A robot's elbow needs a hard stop: a stud on top of the inner arm, which pins on the outer arm strike from either side. A bought urethane cap is glued over it.

Zero is the inner arm's top face. There is a bore, 14 mm across and 13 mm deep. An M5 screw comes up through its floor and reaches 10 mm into the bore. The cap is 8.5 mm high and 21 mm across outside; its pocket is 14 mm across and 7.5 mm deep. The striking pins hang down to +1.5 mm. The outer arm's underside passes over the stud at +11 mm.

The stalled drive pushes with 36 N m at 83 mm from the joint, which is 430 N. Allow ten times that for an impact. We need 1,000 a year.

The cap is glued over the stud and would shut in a screw put in from above. So the stud is pulled down from below. It is one plain cylinder, 13.96 mm across and 20.5 mm long: 13 mm in the bore and 7.5 mm in the cap. One diameter fits both.

The M5 thread starts at the lower end and is 11.5 mm deep, so the screw's 10 mm don't bottom. The drilled hole ends 1.7 mm above the arm's face, and the rest of the head is solid.

Ten times 430 N is 4.3 kN. At the middle of the pins' contact with the steel, 4.5 mm up, this makes 19 N m at the face. The section modulus there is 265 mm³, so the stress is 73 MPa, which is low for C45. The stud is turned and tapped from bar, chamfered by 0.5 mm at both ends and zinc plated.

The part in build123d (millimetres):

```python
"""Elbow stop."""

import math
from typing import NamedTuple
from build123d import *

class Holes(NamedTuple):
    """Equal holes along the z of a plane, from the mouth to where the full diameter or the thread ends."""
    at: list
    d: float
    mouth: float
    end: float
    kind: str = "through"  # through, reamed, flat (bottomed), tapped (through), blind (tapped), sunk (for a countersunk head)
    plane: Plane = Plane.XY


PITCH = {3: 0.5, 4: 0.7, 5: 0.8, 6: 1.0, 8: 0.75, 12: 1.0, 16: 1.0, 25: 1.5}
SUNK_HEAD = {3: 6.72, 5: 11.2}  # ISO 10642
FIT = 0.04  # play of a pilot, off the shaft
LEAD = 0.5  # lead-in chamfer
ELBOW_STUD_H = 8.5
SPIGOT_D, SPIGOT_L, STUD_CAP_T = 14, 13, 1  # the stud is a steel pin under a urethane cap
STUD_THREAD = 11.5
CUT = Mode.SUBTRACT
DRILL_POINT = 0.18  # of the diameter, at 140 degrees


def spun(profile):
    """The solid of a half section, given as (radius, z)."""
    return Solid.revolve(Face(Wire.make_polygon([(r, 0, z) for r, z in profile])), 360, Axis.Z)


def turn(profile, at=((0, 0),), mode=Mode.ADD):
    solid = spun(profile)
    add([Pos(x, y) * solid for x, y in at], mode=mode)


def drilled_depth(holes):
    """How far the tap drill's full diameter goes: three pitches past a blind thread."""
    return abs(holes.end - holes.mouth) + (3 * PITCH[holes.d] if holes.kind == "blind" else 0)


def drill(*groups):
    for holes in groups:
        r, length = holes.d / 2, abs(holes.end - holes.mouth)
        profile = [(0, 0), (r, 0), (r, length), (0, length)]
        if holes.kind == "blind":
            core, deep = r - PITCH[holes.d] / 2, drilled_depth(holes)
            profile[3:] = [(core, length), (core, deep), (0, deep + 2 * core * DRILL_POINT)]
        if holes.kind == "sunk":
            head = SUNK_HEAD[int(holes.d)] / 2
            profile[1:2] = [(head, 0), (r, head - r)]
        way = math.copysign(1, holes.end - holes.mouth)
        solid = spun([(r, holes.mouth + way * z) for r, z in profile])
        add([holes.plane.location * Pos(x, y) * solid for x, y in holes.at], mode=CUT)


def tube_section(bore, outside, length, edge=0.3):
    """The half section of a ring with its outer edges broken."""
    a, b = bore / 2, outside / 2
    return [(a, 0), (b - edge, 0), (b, edge), (b, length - edge), (b - edge, length), (a, length)]


SPIGOT_TAP = Holes([(0, 0)], 5, -SPIGOT_L, STUD_THREAD - SPIGOT_L, "blind")


def elbow_stop_section():
    return [(r, z - SPIGOT_L) for r, z in tube_section(0, SPIGOT_D - FIT, SPIGOT_L + ELBOW_STUD_H - STUD_CAP_T, LEAD)]


with BuildPart() as stud:
    turn(elbow_stop_section())
    drill(SPIGOT_TAP)

result = stud.part
```
